Inside a vacuum lifter's pump box, five devices must share one air space. This part joins and carries them.

- Devices, in this order: two filters of 28 mm diameter, a vacuum switch of 24 mm across flats, a check valve of 19 mm across flats, and a second switch like the first. All stand upright, and each has an R1/4 male thread 8 mm long.
- They are screwed in with a spanner, and the filters are serviced from above.
- Floor: two M5 studs, 90 mm apart and 40 mm long from the underside of a 1.5 mm floor. Their line runs 18 mm beside the line of the devices.
- Room: 160 × 50 mm of floor.
- Vacuum down to −88 kPa; flow up to 60 L/min.
- Dry and indoors. 200 a year.

One drilled block replaces a row of tees and their joints, each of which could leak. At 200 a year it is milled from 40 × 30 mm bar in 6061, which cuts fast and needs no coating indoors.

The widest devices are 28 mm, so the ports stand 30 mm apart and each device can be turned past its neighbour. A 24 mm open spanner is some 50 mm wide, too wide to work between two neighbours, so the devices go in one by one, from the second switch to the first filter, with the spanner on the empty side. Five ports make the block 148 mm long. Each has 10 mm of G1/4 thread over a core hole 16 mm deep.

A single gallery of 11.8 mm, drilled 137 mm from one end, cuts into the bottom of all five. It uses the same drill as the port threads, and leaves 5 mm of floor below. Its mouth is tapped G1/4 for a plug.

The ports and gallery lie 5 mm off the block's middle and the two 5.5 mm stud holes 13 mm to the other side, so 9 mm of metal separates a stud hole from the gallery.

The part in FreeCAD (millimetres):

```python
"""Manifold. Five ports on one gallery, for reservoir filter, pad filter, pump switch, check valve and low vacuum switch"""

from math import radians, tan
import FreeCAD as App
import Part
from FreeCAD import Vector

G14 = 13.16
G14_DRILL = 11.8
MANIFOLD_L = 148
MANIFOLD_W = 40
MANIFOLD_H = 30
MANIFOLD_PITCH = 30
MANIFOLD_STUDS, MANIFOLD_STUD_Y, GALLERY_Y, GALLERY_Z, GALLERY_L, PORT_THREAD, PORT_DEPTH = 90, -13, 5, 11, 137, 10, 16


def half_section(*corners):
    """The half section of a round piece, as (radius, height) corners."""
    points = [Vector(r, 0, z) for r, z in corners]
    return Part.Face(Part.makePolygon(points + points[:1]))


def tapped(major, thread, core, depth):
    """The half section of a blind thread that goes down from z = 0, drawn at its major diameter, over its deeper core hole, which ends in a 118 degree point."""
    return half_section((0, 0), (major / 2, 0), (major / 2, -thread), (core / 2, -thread), (core / 2, -depth), (0, -depth - core / 2 / tan(radians(59))))


MANIFOLD_PORTS = [(i - 2) * MANIFOLD_PITCH for i in range(5)]

block = Part.makeBox(MANIFOLD_L, MANIFOLD_W, MANIFOLD_H, Vector(-MANIFOLD_L / 2, -MANIFOLD_W / 2, 0))

gallery_end = App.Placement(Vector(-MANIFOLD_L / 2, GALLERY_Y, GALLERY_Z), App.Rotation(Vector(0, 1, 0), -90))
gallery = tapped(G14, PORT_THREAD - 2, G14_DRILL, GALLERY_L).transformed(gallery_end.toMatrix())
block = block.cut(gallery.revolve(Vector(0, GALLERY_Y, GALLERY_Z), Vector(1, 0, 0), 360))

for x in MANIFOLD_PORTS:
    port = tapped(G14, PORT_THREAD, G14_DRILL, PORT_DEPTH).translated(Vector(x, GALLERY_Y, MANIFOLD_H))
    block = block.cut(port.revolve(Vector(x, GALLERY_Y, 0), Vector(0, 0, 1), 360))

for x in (-MANIFOLD_STUDS / 2, MANIFOLD_STUDS / 2):
    block = block.cut(Part.makeCylinder(5.5 / 2, MANIFOLD_H + 2, Vector(x, MANIFOLD_STUD_Y, -1)))

result = block.removeSplitter()
Part.show(result)
```
